- Carries three hollow pins round a spindle and brings them vacuum from one hose at the rear. The pins lift a 1.3 N wafer.
- Datum: spindle axis at mid-shift, and the underside, which rests on a lift slide.
- Pins: M4 studs, 6.2 mm long, at (0, 38.1), (-33, -19.05) and (33, -19.05).
- Slide: x -49.2 to -37.2, y -1 to 25; M3 threads at x -43.2, y 8 and 16; Ø2.5 dowels at y 2 and 22.
- Switch vane: M2 holes at (5, 40.9) and (10.5, 40.9).
- Motion: ±7.5 mm in x, 10 mm in z.
- Keep clear of the Ø28 spindle housing; a Ø33 flange, at z 9.5 with the lift up; a sensor slide, at z -1.5 with it down; and a sensor head that enters from +x to x 24.3, y -7.5 to 9.5. Outside the yoke, keep clear of the lift's rail stop, which reaches x -49.7, and its Ø6 screw, at x -43.2, y -14, which both shift with the yoke; and of a fixed motor in front, from y -28.
- Clean air. 150 a year.

The pins surround the spindle, but a sensor head comes in from +x. The yoke therefore runs round three sides and stays open on the fourth. It is milled from 6061 plate, with dowel holes and pin threads in one set-up, and black anodised.

Its front arm passes the housing through the whole shift, so its inner edge lies at y -15, which leaves 1 mm. The thickness of 8.5 mm leaves 1 mm under the spindle's flange.

Three hoses would have to follow every move. Instead, a duct 2 mm wide and 1.5 mm high in the underside joins all three pins to one M3 port. A recess 0.5 mm deep takes its lid, so nothing hangs down toward the sensor slide. Above the duct 6.5 mm remain for the M4 threads.

Stiffness is ample. A third of the wafer's weight on the farthest pin bends the 66 mm arm by 0.43 x 66³ / (3 x 69,000 x 400) = 0.0015 mm.

The part in FreeCAD (millimetres):

```python
"""Yoke. Carries the pins round the spindle, open toward the sensor; a duct in its underside leads the vacuum to them."""

import math
import FreeCAD as App
import Part
from FreeCAD import Vector

UP = Vector(0, 0, 1)
DOWN = Vector(0, 0, -1)
FRONT = Vector(0, -1, 0)
BOTH = (-1, 1)
PITCH = {2: 0.4, 2.5: 0.45, 3: 0.5, 4: 0.7, 5: 0.8}
CLEARANCE = {2: 2.4, 2.5: 2.9, 3: 3.4, 4: 4.5}  # ISO 273 medium
COUNTERBORE = {2.5: 5, 3: 6}
SINK = 3.2  # depth of a counterbore for M3
CORNER_R = 3.5
EDGE_R, TIP_R = 2, 1  # outside corners
SWEEP_R = 10
POINT = 0.19  # length of a 140 degree drill point, for each mm of diameter
DOWEL_SLIP = 2.52
CHUCK_X = -63.8
HOUSING_D = 28
RUNNER_W = 20
SLIDE_T = 12
DATUM_BACK = RUNNER_W / 2 + 3
AXIS_H = 16
PIN_R = 38.1
PINS = [(PIN_R * math.cos(math.radians(a)), PIN_R * math.sin(math.radians(a))) for a in (90, 210, 330)]
STEM_SCREW = 4
YOKE_T = 8.5
YOKE_HALF = 5.5
DUCT = [PINS[0], (PINS[1][0], PIN_R), PINS[1], PINS[2]]
DUCT_W, DUCT_H = 2, 2
LID_W = 6.4
LID_T = 0.5
YOKE_GAP, YOKE_TAB_W = 1, 2 * DATUM_BACK  # to the spindle housing; the tab that lies on the lift slide
DUCT_Z, ELBOW_THREAD, ELBOW_BORE_L = 3, 3.9, 8  # its port
VANE_SCREWS = [(x, 40.9) for x in (5, 10.5)]
VANE_LAND = 3
LIFT_FACE_X = -123
LIFT_Y = 12
YOKE_SCREWS = [(LIFT_FACE_X + AXIS_H, LIFT_Y + 4 * s) for s in BOTH]
YOKE_DOWELS = [(LIFT_FACE_X + AXIS_H, LIFT_Y + 10 * s) for s in BOTH]


def drill(part, points, way, d, depth):
    for point in points:
        part = part.cut(Part.makeCylinder(d / 2, depth, Vector(*point), way))
    return part


def drill_point(part, points, way, d):
    for point in points:
        part = part.cut(Part.makeCone(d / 2, 0, POINT * d, Vector(*point), way))
    return part


def tap(part, points, way, d, depth, run_out=3):
    """A blind thread; its core hole goes run_out pitches deeper."""
    part = drill(part, points, way, d, depth)
    return drill(part, points, way, d - PITCH[d], depth + run_out * PITCH[d])


def counterbore(part, points, way, d, through, sink=SINK):
    part = drill(part, points, way, CLEARANCE[d], through)
    return drill(part, points, way, COUNTERBORE[d], sink)


def level(points, z):
    return [(x, y, z) for x, y in points]


def outline(corners):
    """A face through square corners (u, v, radius), counterclockwise."""
    arcs = []
    for before, (u, v, radius), after in zip(corners[-1:] + corners[:-1], corners, corners[1:] + corners[:1]):
        corner = Vector(u, v, 0)
        a = (Vector(before[0], before[1], 0) - corner).normalize() * radius
        b = (Vector(after[0], after[1], 0) - corner).normalize() * radius
        arcs.append((corner + a, corner + (a + b) * (1 - math.sqrt(0.5)), corner + b))
    edges = []
    for arc, following in zip(arcs, arcs[1:] + arcs[:1]):
        edges.append(Part.Arc(*arc).toShape())
        edges.append(Part.LineSegment(arc[2], following[0]).toShape())
    return Part.Face(Part.Wire(edges))


def duct_outline(width):
    """A band that runs from the rear pin round by the left one to the right one."""
    (rear, back), (left, front), (right, _) = PINS
    half, r = width / 2, width / 2 - 0.5
    return outline([(rear + half, back + half, r), (left - half, back + half, r), (left - half, front - half, r), (right + half, front - half, r),
                    (right + half, front + half, r), (left + half, front + half, TIP_R), (left + half, back - half, TIP_R), (rear + half, back - half, r)])


def slot(start, end, width):
    """A face with round ends about two centres."""
    a, b = Vector(start[0], start[1], 0), Vector(end[0], end[1], 0)
    along = (b - a).normalize() * (width / 2)
    side = Vector(-along.y, along.x, 0)
    return Part.Face(Part.Wire([
        Part.LineSegment(a - side, b - side).toShape(),
        Part.Arc(b - side, b + along, b + side).toShape(),
        Part.LineSegment(b + side, a + side).toShape(),
        Part.Arc(a + side, a - along, a - side).toShape(),
    ]))


(_, back), (left, front), (right, _) = PINS
half, inner, tip = YOKE_HALF, -HOUSING_D / 2 - YOKE_GAP, VANE_SCREWS[1][0] + VANE_LAND
screws = [(x - CHUCK_X, y) for x, y in YOKE_SCREWS]
tab, low, high = screws[0][0] - SLIDE_T / 2, LIFT_Y - YOKE_TAB_W / 2, LIFT_Y + YOKE_TAB_W / 2

part = outline([(left - half, front - half, EDGE_R), (right + half, front - half, EDGE_R), (right + half, inner, TIP_R), (left + half, inner, CORNER_R),
                (left + half, back - half, SWEEP_R), (tip, back - half, EDGE_R), (tip, back + half, TIP_R), (left - half, back + half, EDGE_R),
                (left - half, high, CORNER_R), (tab, high, EDGE_R), (tab, low, EDGE_R), (left - half, low, CORNER_R)]).extrude(UP * YOKE_T)
part = part.cut(duct_outline(LID_W).extrude(UP * LID_T))
runs = [slot(start, end, DUCT_W).extrude(UP * DUCT_H) for start, end in zip(DUCT, DUCT[1:])]
part = part.cut(runs[0].multiFuse(runs[1:]).removeSplitter())
part = tap(part, [(left, back + half, DUCT_Z)], FRONT, 3, ELBOW_THREAD, run_out=(ELBOW_BORE_L - ELBOW_THREAD) / PITCH[3])
part = drill_point(part, [(left, back + half - ELBOW_BORE_L, DUCT_Z)], FRONT, 3 - PITCH[3])
part = drill(part, level(PINS, 0), UP, STEM_SCREW, YOKE_T)
part = counterbore(part, level(screws, YOKE_T), DOWN, 3, YOKE_T)
part = drill(part, [(x - CHUCK_X, y, 0) for x, y in YOKE_DOWELS], UP, DOWEL_SLIP, YOKE_T)
part = drill(part, level(VANE_SCREWS, 0), UP, 2, YOKE_T)

result = part.removeSplitter()
Part.show(result)
```
